This plate carries a cabinet's fuses, busbars, isolator and controls. Positions are x / height in mm, from midway between the lower post threads.
- Posts: M6 threads at ±244 / 0 and 398, between rails 516 apart.
- M5 screws, from the front: fuse bases ±27.5, ±97.5, ±152.5, ±222.5 / -84.5, -59.5; isolator -108, 32 / 199, 347; device rails and duct 75, 225 / 268, 361, 433; shields ±125 / -16, ±228 / 193, and -108, 32 / 378.
- M8 bolts: busbar insulators ±125 / 23, 83, 143; neutral and earth posts -169, -225 / 250.5, 363.
- M6 bolts: cable cleat -106, 30 / 424.
- Equipped, it weighs about 20 kg; one fitter hangs it from the front.
- The isolator's handle adds 20 Nm.
- Heat-sink air rises from below, 15 to 84 mm behind the posts' faces.
- The earth bar is bonded to it.
- 150 a year.

One fitter has to hang 20 kg and then put in screws, so the plate gets hooks. At each upper screw a notch, 16 mm wide and 14 mm high, passes over the screw's head. An 8.5 mm slot above it then drops 14 mm onto the screw. The two screws carry about 100 N each while the lower ones go in.

I cut and fold it from 2.5 mm galvanised sheet, which conducts to the earth bar without scraping paint. It is 504 x 602 mm, 6 mm clear of each rail. The 32 M5 holes are tapped in the sheet, three turns each, since nobody can hold nuts behind it once it hangs. The handle's 20 Nm loads the isolator's four screws with 20,000 / (4 x 102) = 49 N each. M8 bolts get 9 mm holes, and the cleat 8.7 mm holes for pressed-in nuts.

Only the top edge is folded, 20 mm back. The same fold at the bottom would reach into the rising air.

The part in CadQuery (millimetres):

```python
"""Mounting plate. Its front face lies on z = 0, with y up and the origin at mid height, 167 above the lower post threads.

The heights in the constants count from the floor, where those threads stand at 1262.
"""

import cadquery as cq

PLATE = 2.5  # the sheet's thickness
CLEAR = {3: 3.4, 4: 4.5, 5: 5.5, 6: 6.6, 8: 9, 10: 11, 12: 13.5}
CLINCH_HOLE = 8.7  # M6 clinch nut
HANDLE_AT = (-91, 1535)
RACK_W = 504
PLATE_Z = (1128, 1730)
PLATE_SCREW_Z = (1262, 1660)
PLATE_LIP = 20
PLATE_SCREW_X = 244
PLATE_HOLE = 8.5
HOOK_DROP = 14
STEPS = 4
STEP_PITCH = 125
POLE = 35
STEP_X = [STEP_PITCH * (k - (STEPS - 1) / 2) for k in range(STEPS)]
ISOLATOR_X, ISOLATOR_POLE = 53, 40  # the middle pole from the shaft; pitch
ISOLATOR_POLES = (-ISOLATOR_POLE, 0, ISOLATOR_POLE)
BRACKET_SCREW = (70, 74)
BAR_PITCH = 60
BAR_Z = [1405 - BAR_PITCH * k for k in range(3)]
INSULATOR_X = (-STEP_PITCH, STEP_PITCH)
FEED_X = [HANDLE_AT[0] + ISOLATOR_X + x for x in ISOLATOR_POLES]
FUSE_Z = 1190
FUSE_SCREW_Y = 12.5
EARTH_X = -225
NEUTRAL_X = -169
EARTH_TOP = 1700
EARTH_FIXINGS = (75, 187.5)
SHIELD_POST_AT = [(STEP_PITCH, 1246), (228, 1455)]
SHROUD_POST_AT = (70, 1640)
CORE_CLEAT_Z = 1686
CORE_CLEAT_BOLT = 68
DIN_X = 150
DIN_Z = (1530, 1695)
DIN_SCREW_X = 75
DUCT_Z = 1623


def corners(x, y):
    return [(i * x, j * y) for i in (-1, 1) for j in (-1, 1)]


BAR_POSTS = [(x, z) for z in BAR_Z for x in INSULATOR_X] + [(NEUTRAL_X, EARTH_TOP - d) for d in EARTH_FIXINGS]
EARTH_POSTS = [(EARTH_X, EARTH_TOP - d) for d in EARTH_FIXINGS]
FUSE_SCREWS = [(at + x, FUSE_Z + y) for at in STEP_X for x, y in corners(POLE, FUSE_SCREW_Y)]
SHIELD_POSTS = [(s * x, z) for s in (-1, 1) for x, z in SHIELD_POST_AT]
SHROUD_POSTS = [(FEED_X[1] + s * SHROUD_POST_AT[0], SHROUD_POST_AT[1]) for s in (-1, 1)]
CORE_CLEAT_BOLTS = [(FEED_X[1] + s * CORE_CLEAT_BOLT, CORE_CLEAT_Z) for s in (-1, 1)]
DIN_SCREWS = [(DIN_X + s * DIN_SCREW_X, z) for z in (*DIN_Z, DUCT_Z) for s in (-1, 1)]
BRACKET_SCREWS = [(FEED_X[1] + x, HANDLE_AT[1] + y) for x, y in corners(*BRACKET_SCREW)]

middle = sum(PLATE_Z) / 2
on_face = lambda points: [(x, z - middle) for x, z in points]
top = PLATE_Z[1] - middle
low, high = (z - middle for z in PLATE_SCREW_Z)
sides = (-PLATE_SCREW_X, PLATE_SCREW_X)

# open below: the sinks blow up behind it
plate = (
    cq.Workplane("YZ")
    .moveTo(-top, -PLATE)
    .lineTo(top - 2 * PLATE, -PLATE)
    .tangentArcPoint((PLATE, -PLATE))
    .lineTo(top - PLATE, -PLATE_LIP)
    .lineTo(top, -PLATE_LIP)
    .lineTo(top, -2 * PLATE)
    .tangentArcPoint((-2 * PLATE, 2 * PLATE))
    .lineTo(-top, 0)
    .close()
    .extrude(RACK_W / 2, both=True)
)

result = (
    plate.copyWorkplane(cq.Workplane("XY"))
    .pushPoints([(x, low) for x in sides])
    .hole(PLATE_HOLE)
    # a hook, and under it a notch for the screw's head
    .pushPoints([(x, high + (3 - HOOK_DROP) / 2) for x in sides])
    .rect(PLATE_HOLE, HOOK_DROP + 3)
    .cutThruAll()
    .pushPoints([(x, high - HOOK_DROP) for x in sides])
    .rect(RACK_W - 2 * PLATE_SCREW_X, HOOK_DROP)
    .cutThruAll()
    .pushPoints(on_face(CORE_CLEAT_BOLTS))
    .hole(CLINCH_HOLE)
    .pushPoints(on_face(BAR_POSTS + EARTH_POSTS))
    .hole(CLEAR[8])
    .pushPoints(on_face(FUSE_SCREWS + BRACKET_SCREWS + SHIELD_POSTS + SHROUD_POSTS + DIN_SCREWS))
    .hole(5)  # M5
)
```
